- Carries a driven wheel and a belt pulley, one above the other, and passes torque between them on a cutting machine's cross axis.
- Heights are from the face that the housing is bolted to.
- Lower bearing: bore 15 mm, from -30.9 to -21.9. A loose spacer of 10 mm follows, then the upper bearing, bore 15 mm, up to 4.
- Wheel from 4 to 17 and pulley from 17 to 35, both with 15 mm bores and grooves for a 5 mm key.
- Peak belt pull 675 N at height 26; peak torque 10.7 N m. The wheel is driven by a belt too, which pulls with up to 250 N at height 12, nearly the same way.
- It is pushed in from below. Everything on it must be held endwise, and the wheels must come off from above.
- 150 a year.

Bending is worst at the upper bearing: 675 N x 30 mm + 250 N x 16 mm = 24 N m. On a 15 mm shaft that is 73 MPa. The torque passes above that bearing, between wheel and pulley, and gives 16 MPa of torsion there. Even if the belts' set tension doubles the bending, C45 needs no hardening here.

I turn the shaft 67.9 mm long. A 19 mm collar, 3 mm thick, sits under the lower bearing. From there up everything stacks: ring, spacer, ring, wheel and pulley. The shaft ends at 34, one millimetre below the pulley's top, so a washer and an M5 screw in its end clamp the whole stack against the collar. No circlip is needed.

The bearing length is turned to 15.008 mm, for a light press fit. Above it the shaft drops to 14.98 mm, so the wheels slide on and off by hand.

One keyway, 20 mm long from 8 to 28, reaches into both wheels. A single key therefore passes the torque.

CAD program (FreeCAD, mm):

```python
"""Countershaft."""

import FreeCAD as App
import Part
from FreeCAD import Vector

X = Vector(1, 0, 0)
Z = Vector(0, 0, 1)
PITCH = {3: 0.5, 4: 0.7, 5: 0.8, 6: 1, 8: 1.25, 10: 1.5, 12: 1.75, 24: 3}
TIGHT = 0.008
LEAD_IN = 0.5
BEARINGS = {"6002": (15, 20.4, 32, 9), "3202": (15, 21, 35, 15.9)}  # bore, over the inner ring, outside, width
JOURNAL_R = (15 + TIGHT) / 2
Y_HOUSING_TOP = 4
SPACER_L = 10
SPACER_TOP = Y_HOUSING_TOP - BEARINGS["3202"][3]  # the countershaft runs in a 3202 under its pulleys and a 6002 at its foot
SPACER_Z = SPACER_TOP - SPACER_L
Y_BEARING_Z = SPACER_Z - BEARINGS["6002"][3]
COUNTERSHAFT = [(0, Y_BEARING_Z - 3), (9.5, Y_BEARING_Z - 3), (9.5, Y_BEARING_Z), (JOURNAL_R, Y_BEARING_Z), (JOURNAL_R, Y_HOUSING_TOP), (7.49, Y_HOUSING_TOP + LEAD_IN), (7.49, 34), (0, 34)]
Y_KEYWAY = (5, 15, Vector(4.5, 0, 18))


def holes(shape, d, point, way, depth):
    return shape.cut(Part.makeCylinder(d / 2, depth, point, way))


def tapped(shape, m, point, way, depth):
    """Blind threads, with the tap drill two pitches deeper."""
    shape = holes(shape, m, point, way, depth)
    return holes(shape, round(m - PITCH[m], 1), point, way, depth + 2 * PITCH[m])


def shaft_slot(shape, width, play, floor):
    r = width / 2
    side, end = Vector(0, r, 0), Z * (play / 2)
    low, high = floor - end, floor + end
    wire = Part.Wire([
        Part.makeLine(low + side, high + side),
        Part.Arc(high + side, high + Z * r, high - side).toShape(),
        Part.makeLine(high - side, low - side),
        Part.Arc(low - side, low - Z * r, low + side).toShape(),
    ])
    return shape.cut(Part.Face(wire).extrude(X * 10))


def broken(profile, edge=LEAD_IN):
    """A turned profile with its square outer corners chamfered."""
    points, out = [Vector(x, y, 0) for x, y in profile], []
    for a, b, c in zip(points[-1:] + points, points, points[1:] + points):
        u, v = (b - a).normalize(), (c - b).normalize()
        square = u.cross(v).z > 0.99 and b.x > 0 and min((b - a).Length, (c - b).Length) > 2 * edge
        out += [b - u * edge, b + v * edge] if square else [b]
    return [(p.x, p.y) for p in out]


def turned(profile):
    points = [Vector(x, 0, z) for x, z in broken(profile)]
    face = Part.Face(Part.makePolygon(points + points[:1]))
    return face.revolve(Vector(0, 0, 0), Z, 360)


shaft = turned(COUNTERSHAFT)
shaft = shaft_slot(shaft, *Y_KEYWAY)
shaft = tapped(shaft, 5, Z * COUNTERSHAFT[-1][1], Vector(0, 0, -1), 10)

result = shaft
Part.show(result)
```
